Twelve identical crosspieces go into each crane trainer: ten as steps of its miniature access ladder and two under the platform that the ladder reaches. Each sits between two side rails whose facing sides are 80 mm apart. An M5 screw comes through each rail on the crosspiece's axis and sticks out 13 mm. The two under the platform also hold a thin deck by one M5 hammer nut each, of the size for 6 mm slots, at mid-length. Nobody climbs the ladder, but a hand may grab a step, so allow 100 N. The rails are 20 mm wide, and the crosspieces should look in scale with them. The rig stays indoors. That makes 480 a year.

One part has to serve as a step and as a joist, and the joist needs a T-slot for its deck nut. That rules out plain bar. Slotted 20 x 20 mm profile in 6063-T6 has the slot on all four sides and matches the rails in width.

It is sawn square to 80 mm, and the 4.2 mm core is tapped M5 at both ends. The thread is 16 mm deep, which leaves 3 mm beyond the screw's tip. A grab of 100 N at mid-length puts 50 N on each end, which the clamped screw joint carries easily.

At 480 a year the work on each piece matters. There are no cross holes and no handed ends: one stop on the saw and two threads make every piece, and it fits either way round.

The model, in build123d:

```python
"""Rung."""

import math
from collections import namedtuple
from functools import cache
from build123d import *

Slot = namedtuple("Slot", "mouth lip wide wall deep")
SLOT_6 = Slot(6.2, 1.6, 11, 3.5, 6.1)  # T-slot 6, for hammer nuts of profile 20
SLOT_8 = Slot(8.2, 2.1, 16.5, 5, 9)  # T-slot 8, for hammer nuts of profile 30
Section = namedtuple("Section", "w h corner slot along_w along_h bores voids")
GRID, CORE_5, CORE_8, CORE_10 = 20, 4.2, 6.8, 8.5
HALF = GRID / 2
LEG, LEG_SLOT, POST = 50, 12.5, 30
CORNERS = [(-1, -1), (1, -1), (1, 1), (-1, 1)]
BEAM_VOID = [(8.2, 3), (6, 3), (2.9, 6.1), (-2.9, 6.1), (-6, 3), (-8.2, 3)]
LEG_VOID = [(23.2, 5.3), (20.7, 5.3), (17.5, 8.5), (9.8, 8.5), (7, 5.7)]
LEG_VOID = LEG_VOID + [(x, -y) for x, y in reversed(LEG_VOID)]
PROFILE_2020 = Section(GRID, GRID, 1.5, SLOT_6, [0], [0], [(0, 0, CORE_5)], [])
PROFILE_2040 = Section(GRID, 2 * GRID, 1.5, SLOT_6, [0], [-HALF, HALF], [(0, -HALF, CORE_5), (0, HALF, CORE_5)],
                       [(BEAM_VOID + [(-x, -y) for x, y in BEAM_VOID], 0)])
PROFILE_3030 = Section(POST, POST, 2, SLOT_8, [0], [0], [(0, 0, CORE_8)] + [(11.6 * i, 11.6 * j, 3.4) for i, j in CORNERS], [])
PROFILE_5050 = Section(LEG, LEG, 2, SLOT_6, [-LEG_SLOT, LEG_SLOT], [-LEG_SLOT, LEG_SLOT],
                       [(0, 0, CORE_10)] + [(r * i, r * j, d) for r, d in ((LEG_SLOT, 5), (21.5, 3.6)) for i, j in CORNERS],
                       [(LEG_VOID, a) for a in (0, 90, 180, 270)])
CLEAR = {2: 2.4, 3: 3.4, 4: 4.5, 5: 5.5, 8: 9}  # clearance holes, ISO 273 medium
SINK_5, UNDER_HEAD = 9, 12  # counterbore for an M5 cap screw, and the metal left under its head
LEG_SINK, LEG_UNDER_HEAD = 10.5, 9.5  # a washer's seat, on the solid metal between a leg's bore and its slot
END_TAP = {5: 16, 8: 26, 10: 44}  # thread depth in the cores
BENCH_H = 780
TOP_T = 25
UNDER_TOP = BENCH_H - TOP_T
LEG_X, LEG_Y, FOOT_H, FOOT_SET = 555, 360, 24, 8  # the feet, screwed out by so much
LEG_L = UNDER_TOP - FOOT_H - FOOT_SET
LONG_RAIL_L, SIDE_RAIL_L = 2 * LEG_X - LEG, 2 * LEG_Y - LEG
TOP_SCREW_X = (-480, -240, 240, 480)
TOP_SINK = 10
POST_L = 440
FRONT_Y, REAR_Y, RUNWAY_L = -185, 325, 780
CROSS_L = REAR_Y - FRONT_Y - GRID
POST_TOP = BENCH_H + POST_L
RUNWAY_Z = POST_TOP + 2 * GRID
CROSS_X = RUNWAY_L / 2 - HALF
LADDER_LEAN, LADDER_FOOT_Y, RUNG_L, RUNG_FIRST, RUNG_PITCH, RUNGS, TIED_RUNG = 20, -165, 80, 41, 46, 11, 5
LEAN = math.radians(LADDER_LEAN)
LADDER_SINK = 4
STRINGER_L = (RUNWAY_Z - BENCH_H + LADDER_SINK) / math.cos(LEAN)
RUNG_AT = [RUNG_FIRST + k * RUNG_PITCH for k in range(RUNGS)]
LADDER_FIX_Z = POST_TOP + HALF
LADDER_FIX_Y = LADDER_FOOT_Y + (LADDER_FIX_Z - BENCH_H) * math.tan(LEAN)
PLATFORM_Z = RUNWAY_Z - HALF
PLATFORM_Y = LADDER_FOOT_Y + (PLATFORM_Z - BENCH_H) * math.tan(LEAN) + HALF / math.cos(LEAN)
PLATFORM_L = REAR_Y + HALF - PLATFORM_Y
JOIST_Y, PLATFORM_FIX_Y = (35, REAR_Y), (80, 280)
PANEL_L = 750
WINDOW_H = 250
UPRIGHT_L = 485
PANEL_RAIL_L = PANEL_L - 4 * GRID
PANEL_Z = POST_TOP + UPRIGHT_L - 2 * GRID - WINDOW_H / 2
GIRDER_X = 50
TRUCK_L = 130
DRIVE_Y = 35
DRIVE_T = 10
X, Y, Z = Vector(1, 0, 0), Vector(0, 1, 0), Vector(0, 0, 1)
HIGH = (Align.CENTER, Align.CENTER, Align.MAX)


def at(origin, z=Z, x=None):
    """A place with its own z, and its own x if that matters."""
    return Plane(origin=origin, x_dir=x, z_dir=z).location


Bore = namedtuple("Bore", "at out d deep sink sink_deep")
Cut = namedtuple("Cut", "section length tap ends bores bevels", defaults=(0, (), (), (0, 0)))


def through(section, out, across, z, d=CLEAR[5], sink=0, left=UNDER_HEAD):
    """A cross hole from the face that looks along out, counterbored if sink is given."""
    deep = section.w if out.X else section.h
    return Bore(out * deep / 2 + (Y if out.X else X) * across + Z * z, out, d, deep, sink, deep - left if sink else 0)


def bolt(section, out, across, z, left=UNDER_HEAD):
    return through(section, out, across, z, sink=SINK_5, left=left)


def stringer(out):
    holes = [through(PROFILE_2020, out, 0, s, CLEAR[4]) if k == TIED_RUNG else bolt(PROFILE_2020, out, 0, s) for k, s in enumerate(RUNG_AT)]
    return Cut(PROFILE_2020, STRINGER_L, bores=holes, bevels=(LADDER_LEAN, LADDER_LEAN))


def platform_rail(out):
    return Cut(PROFILE_2020, PLATFORM_L, bores=[bolt(PROFILE_2020, out, 0, y - PLATFORM_Y) for y in JOIST_Y], bevels=(-LADDER_LEAN, 0))


def upright(rear):
    rails = [bolt(PROFILE_2040, Y, 0, PANEL_Z - POST_TOP + side * (WINDOW_H / 2 + GRID) + v) for side in (-1, 1) for v in PAIR]
    return Cut(PROFILE_2040, UPRIGHT_L, bores=[bolt(PROFILE_2040, rear, u, GRID + v) for u in PAIR for v in PAIR] + rails)


def top_fixing(z):
    return through(PROFILE_2040, -Y, 0, z, sink=TOP_SINK, left=32)


PAIR = (-HALF, HALF)
CROSS_START = FRONT_Y + HALF
CUTS = {
    "leg": Cut(PROFILE_5050, LEG_L, 10, (0,),
               [through(PROFILE_5050, out, -LEG_SLOT, LEG_L - GRID + v, sink=LEG_SINK, left=LEG_UNDER_HEAD) for out in (-X, -Y) for v in PAIR]),
    "long_rail": Cut(PROFILE_2040, LONG_RAIL_L, 5, (0, 1), [top_fixing(LONG_RAIL_L / 2 + x) for x in TOP_SCREW_X]),
    "side_rail": Cut(PROFILE_2040, SIDE_RAIL_L, 5, (0, 1), [top_fixing(SIDE_RAIL_L / 2)]),
    "post": Cut(PROFILE_3030, POST_L, 8, (0,)),
    "runway": Cut(PROFILE_2040, RUNWAY_L, bores=[bolt(PROFILE_2040, X, v, RUNWAY_L / 2 + side * CROSS_X) for side in (-1, 1) for v in PAIR]),
    "left_cross_beam": Cut(PROFILE_2040, CROSS_L, 5, (0, 1)),
    "right_cross_beam": Cut(PROFILE_2040, CROSS_L, 5, (0, 1),
                            [bolt(PROFILE_2040, X, v, y - CROSS_START, UNDER_HEAD - 1)
                             for v, y in [(-HALF, LADDER_FIX_Y), *((HALF, y) for y in PLATFORM_FIX_Y)]]),
    "left_upright": upright(X),
    "right_upright": upright(-X),
    "panel_rail": Cut(PROFILE_2040, PANEL_RAIL_L, 5, (0, 1)),
    "left_stringer": stringer(-X),
    "right_stringer": stringer(X),
    "rung": Cut(PROFILE_2020, RUNG_L, 5, (0, 1)),
    "tied_rung": Cut(PROFILE_2020, RUNG_L),
    "left_platform_rail": platform_rail(-X),
    "right_platform_rail": platform_rail(X),
    "left_girder": Cut(PROFILE_2040, CROSS_L, 5, (0, 1)),
    "right_girder": Cut(PROFILE_2040, CROSS_L, 5, (0, 1), [bolt(PROFILE_2040, X, v, DRIVE_Y + DRIVE_T / 2 - CROSS_START) for v in PAIR]),
    "end_truck": Cut(PROFILE_2040, TRUCK_L, 5, (0, 1), [bolt(PROFILE_2040, X, v, TRUCK_L / 2 + side * GIRDER_X) for side in (-1, 1) for v in PAIR]),
}


def profile_face(section):
    s = section.slot
    side = [(s.mouth / 2, 0), (s.mouth / 2, -s.lip), (s.wide / 2, -s.lip), (s.wide / 2, -s.wall), (s.wide / 2 - s.deep + s.wall, -s.deep)]
    groove = [(-x, y) for x, y in side] + side[::-1]
    mouths = [Rot(0, 0, turn) * Pos(u, (section.w if turn % 180 else section.h) / 2) for turn in (0, 90, 180, 270)
              for u in (section.along_h if turn % 180 else section.along_w)]
    with BuildSketch() as face:
        RectangleRounded(section.w, section.h, section.corner)
        with Locations(*mouths):
            Polygon(*groove, align=None, mode=Mode.SUBTRACT)
        for x, y, d in section.bores:
            with Locations((x, y)):
                Circle(d / 2, mode=Mode.SUBTRACT)
        for outline, turn in section.voids:
            Polygon(*sorted_round(outline), align=None, rotation=turn, mode=Mode.SUBTRACT)
    return face.sketch


def sorted_round(outline):
    """The outline, counter-clockwise."""
    area = sum(a[0] * b[1] - b[0] * a[1] for a, b in zip(outline, outline[1:] + outline[:1]))
    return outline if area > 0 else outline[::-1]


def end_taps(cut):
    """Mouth and outward direction of each tapped core."""
    cores = [(x, y) for x, y, d in cut.section.bores if d in (CORE_5, CORE_8, CORE_10)]
    return [(Vector(x, y, end * cut.length), Z if end else -Z) for end in cut.ends for x, y in cores]


def profile(name):
    cut = CUTS[name]
    face, spare = profile_face(cut.section), GRID if any(cut.bevels) else 0
    with BuildPart() as part:
        extrude(Pos(0, 0, -spare) * face, amount=cut.length + 2 * spare, dir=Z)
        if spare:
            for z, bevel, keep in zip((0, cut.length), cut.bevels, (Keep.TOP, Keep.BOTTOM)):
                split(bisect_by=Plane((0, 0, z), z_dir=(0, -math.tan(math.radians(bevel)), 1)), keep=keep)
        for mouth, out in end_taps(cut):
            with Locations(at(mouth, out)):
                Cylinder(cut.tap / 2, END_TAP[cut.tap], align=HIGH, mode=Mode.SUBTRACT)
        for bore in cut.bores:
            with Locations(at(bore.at, bore.out)):
                Cylinder(bore.d / 2, bore.deep, align=HIGH, mode=Mode.SUBTRACT)
                if bore.sink:
                    Cylinder(bore.sink / 2, bore.sink_deep, align=HIGH, mode=Mode.SUBTRACT)
    return part.part


@cache
def make_rung():
    return profile("rung")


result = make_rung()
```
